At the far end of a belt slide, something must carry the idler's axle and let the belt be tensioned. That is this piece; we need 300 a year.

Take the axle as datum. It is an upright M5 screw with a 9 mm head, entered from below. The 20 mm wide rail starts 14 mm away and rests on the piece's top face. M5 tee nuts in the rail's centre slot hold it. The belt pulls the axle toward the rail, 10 mm above that top face, with 136 N at worst.

The carriage also needs an end stop here. Its lock nut has a 7.5 mm collar, sits 20 mm off the centreline and reaches 0.5 mm below the top face. The M5 screw through the nut reaches 2.5 mm below that face. Stop it with its centre about 63 mm from the axle. Keep the piece within 42 mm of width. It works indoors.

The tee nuts already slide in the rail, so the plate needs no tensioning slots. It is pulled outward as a whole and then clamped. Round holes and a plain outline suit laser cutting from 3 mm 6061-T6, followed by tumbling and anodising.

The belt's pull acts 11.5 mm above the plate's mid-thickness: 136 × 11.5 = 1,564 N mm. The weakest section is a row of three 5.3 mm rail holes, with 23.1 mm left of the 39 mm width. The stress there is at most 1,564 / 34.7 = 45 MPa, far below yield.

The rows lie 32 and 52 mm from the axle, both well onto the rail. Only the middle holes meet its slot. The plate runs on to 60 mm with 3 mm corner radii, which stops the lock nut at 62.8 mm. Should the nut's rounded rim ride over the tumbled edge, the screw's end meets the same corner 1.5 mm further on. Beyond the axle it needs only to carry the screw's head, so it ends after 7 mm.

CAD program (FreeCAD, mm):

```python
"""Idler plate."""

import FreeCAD as App
import Part
from FreeCAD import Vector

PLATE_T = 3
PLATE_R = 3
M5_HOLE = 5.3  # ISO 273, fine
GRID = 10  # V-slot hole grid
END_PLATE_W = 39
END_ROWS = (32, 52)  # from the idler's axle to the rows of rail holes
END_PLATE_TAIL = 60
IDLER_PLATE_NOSE = 7
RAIL_HOLES = [(-row, y) for row in END_ROWS for y in (-GRID, 0, GRID)]


def end_plate_blank(nose):
    """The outline and two rows of rail holes. The idler's axle is at the origin, the rail lies toward -x."""
    blank = Part.makeBox(nose + END_PLATE_TAIL, END_PLATE_W, PLATE_T, Vector(-END_PLATE_TAIL, -END_PLATE_W / 2, 0))
    corners = [
        e
        for e in blank.Edges
        if e.BoundBox.ZLength > PLATE_T / 2
    ]
    blank = blank.makeFillet(PLATE_R, corners)
    holes = [Part.makeCylinder(M5_HOLE / 2, PLATE_T + 2, Vector(x, y, -1)) for x, y in RAIL_HOLES]
    return blank.cut(holes)


blank = end_plate_blank(IDLER_PLATE_NOSE)
plate = blank.cut(Part.makeCylinder(M5_HOLE / 2, PLATE_T + 2, Vector(0, 0, -1)))

result = plate
Part.show(result)
```
